A small gearmotor rolls a robot's gripper through one pair of spur gears. Design the driving gear.

- It turns a wheel of 46 teeth, module 1, at a centre distance of 33 mm.
- Datum: the inner face of the motor-side bearing, measured along the shaft. The second bearing begins at 18 mm. The plate that holds the first one reaches 1 mm past the datum, with a hole of 14 mm round the shaft.
- The wheel's teeth lie from 8 to 16 mm.
- The motor shaft is 8 mm, with a 3 x 3 mm key from 2 to 16 mm. The shaft has no shoulder, so the gear must hold its own place.
- Peak torque at the wheel: 18 Nm. It reverses often and should have little backlash.
- Greased, inside a closed housing.
- 60 a year.

The centre distance gives 66 teeth in all, so this gear has 20. The peak puts 18 / 0.023 = 783 N on a tooth. Over the wheel's 8 mm face that is about 300 MPa of bending, so I use 42CrMo4, hobbed and hardened, with the bore ground afterwards.

The teeth are 9 mm wide and overlap the wheel by 0.5 mm at each side, so a small error in position costs no contact. They are thinned by only 0.1 mm, to keep the backlash small.

A collar 6 mm long on the motor side takes an M4 set screw opposite the key. The key carries the torque; the screw only holds the gear in place. The collar is 17 mm across, just under the tooth roots at 17.5 mm, so the hob runs out over it freely. In all it is 15 mm long, with 1.5 mm to each bearing. The collar is wider than the hole in the motor-side bearing's plate, and clears that plate by 0.5 mm.

The part in CadQuery (millimetres):

```python
"""Roll pinion. Z runs along the shaft, away from the motor; the brief's datum lies at z = -55."""

from math import acos, cos, degrees, pi, radians, sin, tan
import cadquery as cq

ROLL_M = 1
ROLL_PINION = 20


def polar(r, angle):
    return r * cos(radians(angle)), r * sin(radians(angle))


def involute(plane, module, teeth, backlash=0.2):
    """A gear's section, 20 degrees, with a tooth on +x."""
    r = module * teeth / 2
    base = r * cos(radians(20))
    inv = lambda radius: tan(acos(min(base / radius, 1))) - acos(min(base / radius, 1))
    half = lambda radius: degrees(pi / 2 / teeth - backlash / 2 / r + inv(r) - inv(radius))
    root, tip = r - 1.25 * module, r + module
    low = max(root, base)
    mid = (2 * low + tip) / 3
    section = plane.moveTo(*polar(root, half(root) - 360 / teeth))
    for k in range(teeth):
        at = 360 * k / teeth
        section = (
            section.lineTo(*polar(root, at - half(root)))
            .lineTo(*polar(low, at - half(low)))
            .threePointArc(polar(mid, at - half(mid)), polar(tip, at - half(tip)))
            .lineTo(*polar(tip, at + half(tip)))
            .threePointArc(polar(mid, at + half(mid)), polar(low, at + half(low)))
            .lineTo(*polar(root, at + half(root)))
        )
    return section.close()


def make_roll_pinion():
    gear = involute(cq.Workplane("XY", origin=(0, 0, -47.5)), ROLL_M, ROLL_PINION, backlash=0.1).extrude(9)
    hub = cq.Workplane("XY", origin=(0, 0, -53.5)).circle(17 / 2).extrude(6)
    bore = cq.Workplane("XY", origin=(0, 0, -53.5)).circle(8 / 2).extrude(15)
    keyway = cq.Workplane("XY", origin=(0, 0, -53.5)).moveTo((2 + 5.4) / 2, 0).rect(5.4 - 2, 3).extrude(15)
    tap = cq.Workplane("YZ", origin=(-8.5, 0, -50.5)).circle(4 / 2).extrude(5)
    return gear.union(hub).cut(bore).cut(keyway).cut(tap)


result = make_roll_pinion()
```
